- Closes the underside of a quadcopter's front arm and stands it on the ground, 30.5 mm below the arm's lower edge.
- Datum: rotor axis at that lower edge; x outwards, z up, mm.
- The arm shell is open below. Inside, its pod has radius 9.5 and its beam is 10.5 wide, running to an elbow at (−63.5, 0) and on to the hinge at (−75, 7), where it ends in a round of radius 4.3. A skirt widens the pod outwards: inside, it runs from radius 8.9 round (1, 0) to radius 6.0 round (6.2, 0), so to x 12.2.
- The lower edge is level to x −51.5, then rises to z 4.2 at x −56.7.
- A tube round the hinge, 6.4 across, reaches down to the lower edge.
- Screw bosses end at z 3.3 at (−10.1, ±7.1), where the shell's wall is notched, z 2.2 at (10.8, 0) and (−35.5, 0), z 5.6 at (−61, 0); screws 1.4 x 4.
- The gear unit on the rotor axis ends at z 0.97 and must be held up firmly.
- A later propeller guard needs something to hook on under the pod.
- One foot may take 8 N. Grass, dust, a warm motor above, from x −9.4 to −29.4.
- Quantity: 300,000 a year.

Cover and leg are one ABS moulding, so the landing load has no joint to cross between the leg and the plate that is screwed to the arm. The plate is 1.0 mm thick, follows the arm's lower edge up the ramp, and sits 0.1 mm inside the shell's walls.

The leg tapers from 7.6 x 11.5 mm to 4.4 x 6.4 mm at the foot. It is hollow from above with 1.0 mm walls, which saves mass and avoids a thick lump that would sink in moulding.

The plate's upper face lies at z 1.0, and a pad 7 mm across and 0.1 mm high rises from it under the gear unit, so that the screws clamp the unit upwards. Without the pad, the plate would meet the unit only 0.03 mm early, and that is not sure: shell, gear unit, its cap and cover may each be 0.05 mm out, together about ±0.1 mm, which could leave a gap of 0.07 mm. The pad meets the unit 0.03 to 0.23 mm early, and the plate flexes to suit. It is cut off at x 2.4, where the leg's hollow begins. A 6.46 mm hole fits round the hinge tube and locates the root sideways. The screw heads are sunk, except the one at (−61, 0): it sits only 0.4 mm deep and stands 0.8 mm below the plate. Cups surround the three on the arm's middle line, and two ears reach out to the bosses beside the pod.

Two hooks under the pod have lips 1.2 mm below the plate for a guard. A window through the plate above each lip lets the mould form it without a side core. Four small holes let air in below the motor.

The part in CadQuery (millimetres):

```python
"""Front left cover."""

import math
import cadquery as cq

DRAFT = 1.0
CORE_DRAFT = 0.75
SHORT_CLEAR, SHORT_SINK = 1.6, 2.9
SINK = 1.2
CUP_D = 4.8
CUP_H = 2.2
FLOOR, ROOT_LOW, RAMP = 30.5, 4.2, -51.5
ARM_W, ARM_H, ARM_WALL = 12.5, 12.5, 1.0
EYE = (-75, 7)
EYE_R = 5.3
EYE_TUBE = 6.4
ELBOW = (-63.5, 0)
RAMP_RUN = 5.2
WEB_X = -61
POD_R = 10.5
SKIRT_X = 6.2
SKIRT_R = 7
VENT_PITCH, VENT_ROWS, VENT_X = 5.2, 4.8, -17.8
EARS = [(-10.1, 7.1), (-10.1, -7.1)]
EAR_D = 4.6
EAR_H = 3.3
TIP_SCREW = (10.8, 0)
BEAM_SCREW, ROOT_SCREW, ROOT_SINK = (-35.5, 0), (WEB_X, 0), 0.4
COVER_GAP = 0.1
UNIT_PAD_D, UNIT_PAD_H = 7, 0.1  # the pad clamps the gear unit in spite of the mouldings' scatter
HOOK_X, HOOK_Y, HOOK_W, HOOK_L, HOOK_GAP = -2.6, 5, 2.4, 1.6, 1.2  # two hooks under each pod take a propeller guard
LEG_TOP, LEG_TIP = (5.2, 7.6, 11.5), (4, 4.4, 6.4)  # middle, length along the arm, width across it


def tan(degrees):
    return math.tan(math.radians(degrees))


def polar(r, degrees, about=(0, 0)):
    return about[0] + r * math.cos(math.radians(degrees)), about[1] + r * math.sin(math.radians(degrees))


def block(x0, x1, y0, y1, z0, z1):
    return cq.Workplane(origin=(x0, y0, z0)).box(x1 - x0, y1 - y0, z1 - z0, centered=False)


def post(at, d, z0, z1, draft=CORE_DRAFT):
    """A round post, d across at z1 and growing toward z0."""
    h = z1 - z0
    return cq.Workplane(obj=cq.Solid.makeCone(d / 2 + h * tan(draft), d / 2, h, cq.Vector(*at, z0)))


def holes(points, d, z0, z1):
    return cq.Workplane(origin=(0, 0, z0)).pushPoints(points).circle(d / 2).extrude(z1 - z0)


def tangents(a, ra, b, rb):
    """The four points at which a belt leaves two circles."""
    way, spread = math.degrees(math.atan2(b[1] - a[1], b[0] - a[0])), math.degrees(math.acos((ra - rb) / math.dist(a, b)))
    return [polar(ra, way - spread, a), polar(rb, way - spread, b), polar(rb, way + spread, b), polar(ra, way + spread, a)]


def beam(by):
    """The beam from the pod to the eye."""
    half = ARM_W / 2 - by
    elbow_in, eye_in, eye_out, elbow_out = tangents(ELBOW, half, EYE, EYE_R - by)
    dx, dy = eye_in[0] - elbow_in[0], eye_in[1] - elbow_in[1]
    corner_x = elbow_in[0] + (half - elbow_in[1]) * dx / dy
    turn = math.atan2(dy, -dx)
    run = (4 + by) * math.tan(turn / 2)
    return (
        cq.Workplane()
        .moveTo(0, half)
        .lineTo(corner_x + run, half)
        .tangentArcPoint((corner_x - run * math.cos(turn), half + run * math.sin(turn)), relative=False)
        .lineTo(*eye_in)
        .tangentArcPoint(eye_out, relative=False)
        .lineTo(*elbow_out)
        .tangentArcPoint((ELBOW[0], -half), relative=False)
        .lineTo(0, -half)
        .close()
        .extrude(8, taper=DRAFT)
    )


def skirt(by):
    a, ra, b, rb = (1, 0), POD_R - 0.6 - by, (SKIRT_X, 0), SKIRT_R - by
    p, q, r, s = tangents(a, ra, b, rb)
    return (
        cq.Workplane()
        .moveTo(*p)
        .lineTo(*q)
        .threePointArc((b[0] + rb, 0), r)
        .lineTo(*s)
        .threePointArc((a[0] - ra, 0), p)
        .close()
        .extrude(8, taper=DRAFT)
    )


def lower_edge(by=0):
    """The arm's lower edge, raised by so much."""
    shift = by * 0.4
    return [(60, by), (RAMP + shift, by), (RAMP - RAMP_RUN + shift, ROOT_LOW + by), (-130, ROOT_LOW + by)]


def leg(by=0):
    """A front leg; with a wall's thickness, its hollow."""
    rows = [(*LEG_TOP, 0.5 + 2 * by), (*LEG_TIP, -FLOOR + by)]
    sections = [
        cq.Sketch().rect(length - 2 * by, width - 2 * by).vertices().fillet(length * 0.42 - by).moved(cq.Location((x, 0, z)))
        for x, length, width, z in rows
    ]
    solid = cq.Workplane().placeSketch(*sections).loft()
    return solid if by else solid.faces("<Z").edges().fillet(0.6)


edge = ARM_WALL + COVER_GAP
root_seat = ROOT_LOW + ROOT_SINK  # where the head of the root's screw bears

# The plate follows the arm's lower edge
plate = (
    cq.Workplane("XZ")
    .polyline(lower_edge() + lower_edge(ARM_WALL)[::-1])
    .close()
    .extrude(60, both=True)
)
cover = (
    beam(edge)
    .union(skirt(edge))
    .union(post((0, 0), 2 * (POD_R - edge) - 0.1, 0, 2, DRAFT))
    .intersect(plate)
)

# Ears, pad and screw cups
for at in EARS:
    cover = cover.union(post(at, EAR_D - 0.06, 0, EAR_H))
cover = (
    cover.union(post((0, 0), UNIT_PAD_D, 0.5, ARM_WALL + UNIT_PAD_H))
    .union(post(BEAM_SCREW, CUP_D, 0.5, CUP_H))
    .union(post(ROOT_SCREW, CUP_D, ROOT_LOW + 0.5, root_seat + ARM_WALL))
    .union(post(TIP_SCREW, CUP_D, 0.5, CUP_H).intersect(skirt(edge)))
)

# Leg and hooks
cover = cover.union(leg())
for y in (HOOK_Y, -HOOK_Y):
    cover = cover.union(block(HOOK_X - HOOK_L, HOOK_X + ARM_WALL, y - HOOK_W / 2, y + HOOK_W / 2, -HOOK_GAP - ARM_WALL, 0.5))
cover = cover.cut(leg(ARM_WALL))

# Counterbores for the heads; the one at the tip is open to the edge
cover = (
    cover.cut(holes([BEAM_SCREW], SHORT_SINK, -1, SINK))
    .cut(holes([ROOT_SCREW], SHORT_SINK, -1, root_seat))
    .cut(holes(EARS, SHORT_SINK, -1, EAR_H - 1.1))
    .cut(cq.Workplane(origin=(TIP_SCREW[0] + 1, 0, 0)).slot2D(2 + SHORT_SINK, SHORT_SINK).extrude(SINK))
)

# Through these the mould forms the tops of the hooks' lips
for y in (HOOK_Y, -HOOK_Y):
    cover = cover.cut(block(HOOK_X - HOOK_L - 0.5, HOOK_X, y - HOOK_W / 2 - 0.2, y + HOOK_W / 2 + 0.2, -HOOK_GAP, 2))

# Screw holes, eye and vents
vents = (
    cq.Workplane(origin=(VENT_X + VENT_PITCH / 2 - 3, 0, -1))
    .rarray(VENT_PITCH, VENT_ROWS, 2, 2)
    .circle(1)
    .extrude(3)
)
cover = (
    cover.cut(holes([*EARS, TIP_SCREW, BEAM_SCREW, ROOT_SCREW], SHORT_CLEAR, -1, ARM_H))
    .cut(holes([EYE], EYE_TUBE + 0.06, 0, ARM_H))
    .cut(vents)
)

result = cover
```
